A safety laser scanner of 0.5 kg looks out under the bumper at each end of a small robot vehicle, and needs something to stand on. Its base is 80 × 80 mm with two M4 threads 44 mm apart, across the direction of travel; its centre lies 42 mm behind the inner face of a steel end plate, and its base 73 mm above the floor; the part may hang no lower than 70 mm. Two per vehicle make 40 a year.

Only 3 mm of height is free below the scanner, so the shelf is a flat plate of exactly that: 3 mm S235, 82 × 80 mm, cut by laser and welded by one edge to the end plate. The seam runs along the underside, which is level with the end plate's lower edge, and is ground flush to keep the 70 mm. Above, only 2 mm lie between the scanner's base and the end plate, too little for a fillet weld.

Its length follows from the scanner: 42 mm from centre to end plate, and 40 mm behind the centre to carry the rest of the base. The overhang is harmless. The scanner's 5 N at 42 mm bends a section of 80 × 3²/6 = 120 mm³ with 1.8 MPa, so no rib or fold is needed.

Two 4.5 mm holes at ±22 mm let the screws come up from below, where they can be reached with the vehicle raised. The corners are rounded to 3 mm. Steel is chosen because the end plate is steel and both are coated in one go.

The model, in build123d:

```python
"""Scanner shelf. The origin is the scanner's centre, on the shelf's top face; the end plate's inner face is at x = -42."""

from build123d import *

Z = Vector(0, 0, 1)
CUT = Mode.SUBTRACT
SIDES = (-1, 1)
CLEAR = {3: 3.4, 4: 4.5, 5: 5.5, 6: 6.6, 8: 9}
HULL_X = 1000
HULL_T = 3
SCANNER_SCREWS = 22
GUARD_SCANNER = (80, 85)
GUARD_SCANNER_X = 955


def outline(points, plane=Plane.XY, radius=0):
    """A closed sketch through the points, its corners rounded if a radius is given."""
    with BuildSketch(plane) as sketch:
        Polygon(*points, align=None)
        if radius:
            fillet(sketch.vertices(), radius)
    return sketch.sketch


def block(xs, ys, zs, mode=Mode.ADD, radius=0):
    """A block between the given limits, its upright edges rounded if a radius is given."""
    (x0, x1), (y0, y1), (z0, z1) = sorted(xs), sorted(ys), sorted(zs)
    extrude(outline([(x0, y0), (x1, y0), (x1, y1), (x0, y1)], Plane.XY.offset(z0), radius), z1 - z0, dir=Z, mode=mode)


def about(width, middle=0):
    return middle - width / 2, middle + width / 2


def rods(d, starts, way, length, mode=Mode.ADD):
    """Round bosses that run from each start along the way."""
    with Locations(*[Plane(start, z_dir=way).location for start in starts]):
        Cylinder(d / 2, length, align=(Align.CENTER, Align.CENTER, Align.MIN), mode=mode)


def holes(d, starts, way, depth):
    rods(d, starts, way, depth, CUT)


with BuildPart() as shelf:
    block((GUARD_SCANNER_X + HULL_T - HULL_X, GUARD_SCANNER[0] / 2), about(GUARD_SCANNER[0]), (-HULL_T, 0), radius=3)
    holes(CLEAR[4], [(0, s * SCANNER_SCREWS, 0) for s in SIDES], -Z, HULL_T)

result = shelf.part
```
